One shaft carries the rotor, two bearings and the feedback of a 4,500 rpm servo motor. Stations in mm from the mounting face, positive rearward:

- Customer's coupling or pulley: plain 9.52 diameter, from -20.8.
- Front bearing: bore 10, 1.6 to 9.6, fixed both ways.
- Rotor hub: bore 12 from 20 to 47.8, then 18 to 73.8. Its keyway faces up and takes a 4 × 4 × 20 key centred at 33.9. The hub is bonded.
- Rear bearing: bore 8, 86.3 to 93.3, fitted from the rear.
- Sensor magnet's hub: bore 6.35, 101.2 to 117.5, set screw at 108.7.
- Encoder disc: bore 6.35, 119 to 132, set screw at 129.7. Its cap closes at 132.5.

Both set screws press from above and must agree with the keyway. Loads: 90 N sideways at -10.4, 2 N m. The customer's end stays bare, indoors. Yearly need: 1,000.

The open end must stay clean without plating, so I use stainless 303, which turns well. The shaft is turned from both ends. All seats are then ground in one holding between centres, so they share one axis.

Diameters fall towards the rear from a 13.5 mm collar, which separates the front bearing from the hub. The bearing seats are 10.005 and 8.005 mm, for a light press. The hub's seat is 11.98 mm, a slip fit for glue. A 7.8 mm neck lets the rear bearing pass. A circlip groove ahead of the front bearing locks its ring against the collar.

Keyway and rear flat are milled in one set-up, so they face the same way. The flat is 0.4 mm deep and runs under both set screws.

The worst section is the 9.6 mm grinding relief under the front bearing's rear edge: 16 MPa in bending, 26 MPa with the peak torque.

The model, in FreeCAD:

```python
"""Shaft, built about z, which points to the rear from the mounting face; y is up."""

import math
import FreeCAD as App
import Part
from FreeCAD import Vector

INCH = 25.4
LEAD_IN = 0.5
EDGE_BREAK = 0.3
FLANGE_T = 8.4
BODY_L = 79.9
X_HOUSING = FLANGE_T + BODY_L
SHAFT_D, SHAFT_OUT, SHAFT_CHAMFER = 9.52, 20.8, 0.7
SPIGOT_L = 2
X_STACK = 23
FRONT_BEARING, REAR_BEARING = (10, 26, 8, 15.1), (8, 22, 7, 12.5)  # 6000 and 608
X_FRONT_BEARING, X_REAR_BEARING = 1.6, X_HOUSING - SPIGOT_L
SEAT_TIGHT = 0.005
SHAFT_GROOVE_D = 9.6
SHAFT_GROOVE_W = 1.1
X_SEAT_START, COLLAR_D, HUB_BORE, HUB_PLAY = -0.3, 13.5, 12, 0.02  # the hub is a bonded slip fit
KEY_W = 4
KEY_H = 4
KEY_L = 20
KEY_IN_SHAFT = 2.5
TAIL_FLAT = 0.4
X_TAIL_FLAT = 105.7
SHANK_D, NECK_D, TAIL_D, X_TAIL_END = 11, 7.8, 6.34, 131.5  # 1/4 in encoder shaft
RELIEF_W, RELIEF_DEEP, CENTRE_HOLE = 1.1, 0.2, 2.5
RIM_L = 3
HUB_RECESS_L = 26
MAGNET_ROWS = 2
MAGNET_L = INCH
HUB_L = RIM_L + MAGNET_ROWS * MAGNET_L
X_HUB = X_STACK - RIM_L
HUB_SEAT_D, HUB_SEAT_L = HUB_BORE - HUB_PLAY, HUB_L - HUB_RECESS_L
X_KEY, KEY_FLOOR, FLAT_ABOVE = X_HUB + HUB_SEAT_L / 2, HUB_SEAT_D / 2 - KEY_IN_SHAFT, TAIL_D / 2 - TAIL_FLAT
X_TARGET = 101.2


def half_section(points):
    """A face to revolve about z, from (diameter, z) corners."""
    corners = [Vector(d / 2, 0, z) for d, z in points]
    return Part.Face(Part.makePolygon(corners + corners[:1]))


X_FRONT_SHOULDER = X_FRONT_BEARING + FRONT_BEARING[2]
X_WAVE = X_REAR_BEARING + REAR_BEARING[2]
SHAFT_STEPS = [
    (SHAFT_D, -SHAFT_OUT, X_SEAT_START),
    (FRONT_BEARING[0] + SEAT_TIGHT, X_SEAT_START, X_FRONT_SHOULDER),
    (COLLAR_D, X_FRONT_SHOULDER, X_HUB),
    (HUB_SEAT_D, X_HUB, X_HUB + HUB_SEAT_L),
    (SHANK_D, X_HUB + HUB_SEAT_L, X_REAR_BEARING),
    (REAR_BEARING[0] + SEAT_TIGHT, X_REAR_BEARING, X_WAVE + LEAD_IN),
    (NECK_D, X_WAVE + LEAD_IN, X_TARGET),
    (TAIL_D, X_TARGET, X_TAIL_END)]
SHAFT_CHAMFERS = [(SHAFT_CHAMFER, 0), (0.2, 0), (EDGE_BREAK, EDGE_BREAK), (0, LEAD_IN), (0, EDGE_BREAK), (0, 0.1), (0, 0.1), (0, LEAD_IN)]  # front and rear of each step
SHAFT_GROOVES = [
    (SHAFT_GROOVE_D, X_FRONT_BEARING - SHAFT_GROOVE_W, SHAFT_GROOVE_W),
    (FRONT_BEARING[0] - 2 * RELIEF_DEEP, X_FRONT_SHOULDER - RELIEF_W, RELIEF_W),
    (HUB_BORE - 2 * RELIEF_DEEP, X_HUB, RELIEF_W),
    (REAR_BEARING[0] - 2 * RELIEF_DEEP, X_REAR_BEARING, RELIEF_W)]


def shaft_outline(steps=SHAFT_STEPS):
    corners = []
    for (d, start, end), (front, rear) in zip(steps, SHAFT_CHAMFERS):
        corners += [(d - 2 * front, start), (d, start + front), (d, end - rear), (d - 2 * rear, end)]
    return list(dict.fromkeys(corners))


centre = CENTRE_HOLE / 2 / math.tan(math.radians(30))
section = half_section([(0, centre - SHAFT_OUT), (CENTRE_HOLE, -SHAFT_OUT), *shaft_outline(), (CENTRE_HOLE, X_TAIL_END), (0, X_TAIL_END - centre)])
shaft = section.revolve(Vector(0, 0, 0), Vector(0, 0, 1), 360)

for floor, start, width in SHAFT_GROOVES:
    base = Vector(0, 0, start)
    ring = Part.makeCylinder(COLLAR_D, width, base).cut(Part.makeCylinder(floor / 2, width, base))
    shaft = shaft.cut(ring)

r = KEY_W / 2
z1, z2 = X_KEY - KEY_L / 2 + r, X_KEY + KEY_L / 2 - r
a, b = Vector(-r, KEY_FLOOR, z1), Vector(-r, KEY_FLOOR, z2)
c, d = Vector(r, KEY_FLOOR, z2), Vector(r, KEY_FLOOR, z1)
slot = Part.Wire([
    Part.LineSegment(a, b).toShape(),
    Part.Arc(b, Vector(0, KEY_FLOOR, z2 + r), c).toShape(),
    Part.LineSegment(c, d).toShape(),
    Part.Arc(d, Vector(0, KEY_FLOOR, z1 - r), a).toShape()])
shaft = shaft.cut(Part.Face(slot).extrude(Vector(0, KEY_H, 0)))

# for both set screws
flat = Part.makeBox(TAIL_D, TAIL_D, X_TAIL_END - X_TAIL_FLAT, Vector(-TAIL_D / 2, FLAT_ABOVE, X_TAIL_FLAT))
shaft = shaft.cut(flat)

result = shaft.removeSplitter()
Part.show(result)
```
